Six coil pairs of a servo motor end in a common star point, and this conductor makes it.
- It lies in a circular groove, mean radius 61 mm, 1.7 wide at the floor and 4 deep. Stops close the groove at 10 and 320 degrees (from the top).
- Six enamelled wires, 1.2 across, arrive radially at 15, 75, 135, 195, 255 and 315 degrees, centred 6 mm above the floor. They belong to phases U, V, W, U, V, W.
- Each wire carries 5.95 A rated and 14 A peak.
- Each must rest in place by itself while it is fused on.
- Other wires cross above, centred at the same height, and must stay clear: five coil wires, 1.2 across, at 45, 105, 165, 225 and 285 degrees, and one insulated lead, 3.2 across, at 25 degrees.
- Afterwards all is cast in epoxy. 10,000 a year.

Start with the current. The wires come in the order U, V, W, and three phases add up to zero, so no stretch of the bar carries more than one wire's current. A section of 1 x 4 mm then sees 5.95 / 4 = 1.5 A/mm² rated and 3.5 at peak, less than the wire itself.

A strip of that size can be stamped flat from copper sheet, forks included, and rolled to a radius of 61 mm. It fills the groove's depth and runs from 10 to 320 degrees, 5 degrees past the outer forks.

Each fork stands 4 mm above the strip, with prongs 1.5 mm wide and a slot as wide as the wire. The slot's floor is at 5.4 mm, which centres a 1.2 mm wire at 6 mm. Between forks the strip's edge is at 4 mm, so crossing coil wires pass 1.4 mm above it, and the one insulated lead that crosses passes 0.4 mm above.

The model, in build123d:

```python
"""Star bar, drawn upside down: the groove's floor is z = 0 and the forks stand towards -z. The top is +y; angles run anticlockwise seen from +z."""

import math
from functools import cache
from build123d import *

WIRE_D = 1.2  # 1.1 of copper under grade 2 enamel
CARRIER_FLOOR = 1.5
BAR_T, BAR_W = 1, 4
BAR_R, BAR_PITCH = 61, 3.5
TAB_H, PRONG_W, JOINT_H = 4, 1.5, 7.5  # each wire lies in a fork, 1.4 above the other bars
BAR_TAIL = 5  # degrees past the last tab
BARS = {
    "Star": (BAR_R, (15, 75, 135, 195, 255, 315), None),
    "U": (BAR_R + BAR_PITCH, (-15, 165), -5),
    "V": (BAR_R + 2 * BAR_PITCH, (-135, 45), 5),
    "W": (BAR_R + 3 * BAR_PITCH, (-75, 105), 25),
}
LEAD_CORE = 2.1


def polar(radius, degrees):
    return radius * math.cos(math.radians(degrees)), radius * math.sin(math.radians(degrees))


def sector(radius, thickness, start, end):
    """A piece of a ring between two angles from the top."""
    with BuildSketch() as figure:
        with BuildLine():
            angles = (start + 90, (start + end) / 2 + 90, end + 90)
            inner, outer = ([polar(radius + side * thickness / 2, a) for a in angles] for side in (-1, 1))
            ThreePointArc(*inner)
            ThreePointArc(*outer)
            Line(inner[0], outer[0])
            Line(inner[2], outer[2])
        make_face()
    return figure.sketch


def bar_ends(name):
    tabs = BARS[name][1]
    return tabs[0] - BAR_TAIL, tabs[-1] + BAR_TAIL


def forks(name):
    """A bar's forks: angle, and the wire that lies in it."""
    _, tabs, lug = BARS[name]
    return sorted([(a, WIRE_D) for a in tabs] + [(lug, LEAD_CORE)] * (lug is not None))


@cache
def bus_bar(name):
    radius = BARS[name][0]
    with BuildPart() as bar:
        extrude(sector(radius, BAR_T, *bar_ends(name)), amount=-BAR_W)
        for angle, wire_d in forks(name):
            slot, half = (math.degrees(w / radius) for w in (wire_d / 2, wire_d / 2 + PRONG_W))
            extrude(sector(radius, BAR_T, angle - half, angle + half), amount=-BAR_W - TAB_H)
            with BuildSketch(Plane.XY.offset(CARRIER_FLOOR - JOINT_H + wire_d / 2)):
                add(sector(radius, 2 * BAR_T, angle - slot, angle + slot))
            extrude(amount=-TAB_H, mode=Mode.SUBTRACT)
    return bar.part


result = bus_bar('Star')
```
